Grass and stones must be kept out of a V-belt that runs under a mower deck, just above the blades. Measure x rearward from the crank's axis, y sideways, and depth from the deck's underside.

- Pulleys: 116 mm across at x 0; 67 mm at x 236, whose end bolt reaches 39.4 deep.
- Generator bolt heads, 18 mm across: y ±55. They slide with the belt's tension, to x 292 at the furthest.
- Engine bolt heads, 18.5 mm across: outside the guard at (0, 101.5) and (−88, −51).
- Below: blade bolts sweep past at radius 175, 51.5 deep.
- A 78 mm hub on the crank passes through, and stays on when the guard is removed downward.
- Captive M6 nuts in the deck: x −58 and 270, y ±80.
- Wet grass, stones, vibration; 300 a year.

Between the generator's end bolt and the sweeping blade bolts there are only 12 mm, so the floor must be thin and flat. The guard is a tray of 2 mm S235, laser cut and folded. Its floor lies 42 to 44 mm deep, 2.6 mm below the one and 7.5 mm above the other.

The tray is 136 mm wide, which leaves 2 mm beside the generator's bolt heads. Flanges along both sides take the four M6 bolts. They end at y = ±90, just short of an engine bolt. End walls at x = −74 and 306 close the tray, but for slits of 2 mm under the deck and 3 mm at the corners, and leave room for the belt's take-up. They are folded up from the floor, so the guard stays one piece without welds.

An 82 mm hole lets the guard drop over the hub, with 2 mm all round. That is enough to pass and little enough to keep most grass out.

CAD program (CadQuery, mm):

```python
"""Belt guard. x and y run as in the brief; z points up from the deck's top, 3 mm above its underside."""

import cadquery as cq

SIDES = (-1, 1)
THIN = 2
DECK_SHEET = 3
CLEAR = {3: 3.4, 4: 4.5, 5: 5.5, 6: 6.6, 8: 9, 10: 11, 12: 13.5}  # clearance holes, ISO 273
GUARD_X, GUARD_HALF, GUARD_DEPTH, GUARD_EDGE, GUARD_BOLT_X, GUARD_BOLT_Y = (-70, 302), 68, 47, 90, (-58, 270), 80
ADAPTER_FLANGE = (78, 32)
INNER, OUTER = THIN, 2 * THIN  # bend radii

GUARD_BOLT_AT = [(x, s * GUARD_BOLT_Y) for x in GUARD_BOLT_X for s in SIDES]

top = -DECK_SHEET - THIN
bottom = -GUARD_DEPTH

# half of the channel with its flange, then the other half
channel = (
    cq.Workplane("YZ", origin=(GUARD_X[0], 0, 0))
    .moveTo(0, bottom)
    .lineTo(GUARD_HALF - OUTER, bottom)
    .tangentArcPoint((GUARD_HALF, bottom + OUTER), relative=False)
    .lineTo(GUARD_HALF, top - INNER)
    .tangentArcPoint((GUARD_HALF + INNER, top), relative=False)
    .lineTo(GUARD_EDGE, top)
    .lineTo(GUARD_EDGE, top + THIN)
    .lineTo(GUARD_HALF + INNER, top + THIN)
    .tangentArcPoint((GUARD_HALF - THIN, top - INNER), relative=False)
    .lineTo(GUARD_HALF - THIN, bottom + OUTER)
    .tangentArcPoint((GUARD_HALF - OUTER, bottom + THIN), relative=False)
    .lineTo(0, bottom + THIN)
    .close()
    .extrude(GUARD_X[1] - GUARD_X[0])
    .mirror("XZ", union=True)
)

# the turned-up ends
x = GUARD_X[0] - 2 * THIN
end = (
    cq.Workplane("XZ")
    .moveTo(GUARD_X[0] + THIN, bottom)
    .lineTo(x + OUTER, bottom)
    .tangentArcPoint((x, bottom + OUTER), relative=False)
    .lineTo(x, top)
    .lineTo(x + THIN, top)
    .lineTo(x + THIN, bottom + OUTER)
    .tangentArcPoint((x + OUTER, bottom + THIN), relative=False)
    .lineTo(GUARD_X[0] + THIN, bottom + THIN)
    .close()
    .extrude(GUARD_HALF - 2 * THIN - 0.5, both=True)
)
other_end = end.mirror("YZ", (sum(GUARD_X) / 2, 0, 0))

bolt_holes = (
    cq.Workplane("XY", origin=(0, 0, top))
    .pushPoints(GUARD_BOLT_AT)
    .circle(CLEAR[6] / 2)
    .extrude(THIN)
)
hub_hole = (
    cq.Workplane("XY", origin=(0, 0, bottom))
    .circle((ADAPTER_FLANGE[0] + 4) / 2)
    .extrude(THIN)
)  # it comes off over the hub

result = channel.union(end).union(other_end).cut(bolt_holes).cut(hub_hole)
```
